Please design the winding that drives a contactor's magnet. It runs continuously on 110 V DC, may take 60 W at most, and must give at least 4,700 ampere-turns when cold.

It slides over an insulating sleeve of 57 mm outside diameter on the magnet's core. Take the core's axis as datum. Along it there are 156.2 mm between the yoke's top plate and the end washer, and a 4 mm rubber ring, to be squeezed to about 3.2 mm, shares that length at the yoke end. On one side the yoke's web stands 70 mm from the axis. It joins the top plate in a bend of 12 mm inside radius. On the next side a switch frame also stands 70 mm from the axis, and near the yoke end a stud passes at 67 mm.

The air is 40 °C and dusty, and installers handle the outside. We build 1,000 a year.

The ring leaves 156.2 − 3.2 = 153 mm for the length. An outside diameter of 132 mm clears the web and the switch frame by 4 mm, and a 57.3 mm bore slides over the sleeve.

I wind 12,000 turns of 0.56 mm enamelled copper. The mean turn is π × 94.7 = 297 mm, so the wire is about 3,570 m long and has 250 Ω. At 110 V that gives 0.44 A, 48 W and 5,280 ampere-turns. The copper fills 12,000 × 0.246 / (37.4 × 153) = 52% of the section, which ordinary winding reaches.

The outer ends are rounded to 18 mm. A square corner would pass the yoke's bend with only 0.1 mm to spare. The winding is wrapped in tape, lapped every 8 mm, then varnished against dust and handling. The laps show as grooves 0.5 mm deep. Its temperature rise remains to be tested.

The model, in build123d:

```python
"""Coil."""

from build123d import *

COIL_BORE = 57.3
COIL_D, COIL_L, COIL_ROUND, TAPE_PITCH, TAPE_GROOVE = 132, 153, 18, 8, 0.5


def outline(corners):
    """A face through corners (x, y) or (x, y, radius)."""
    clockwise = sum((b[0] - a[0]) * (b[1] + a[1]) for a, b in zip(corners, [*corners[1:], corners[0]])) > 0
    with BuildSketch() as face:
        Polygon(*[c[:2] for c in corners[::-1 if clockwise else 1]], align=None)
        for x, y, radius in [c for c in corners if len(c) > 2 and c[2]]:
            fillet(face.vertices().sort_by_distance((x, y, 0))[0], radius)
    return face.sketch


laps = int((COIL_L - 2 * COIL_ROUND) / TAPE_PITCH)
with BuildPart() as coil:
    with BuildSketch(Plane.XZ):
        add(outline([(COIL_BORE / 2, 0), (COIL_D / 2, 0, COIL_ROUND), (COIL_D / 2, COIL_L, COIL_ROUND), (COIL_BORE / 2, COIL_L)]))
        with Locations((COIL_D / 2, COIL_L / 2)), GridLocations(0, TAPE_PITCH, 1, laps):
            RegularPolygon(TAPE_GROOVE, 4, mode=Mode.SUBTRACT)  # the laps of the tape
    revolve(axis=Axis.Z)

result = coil.part
```
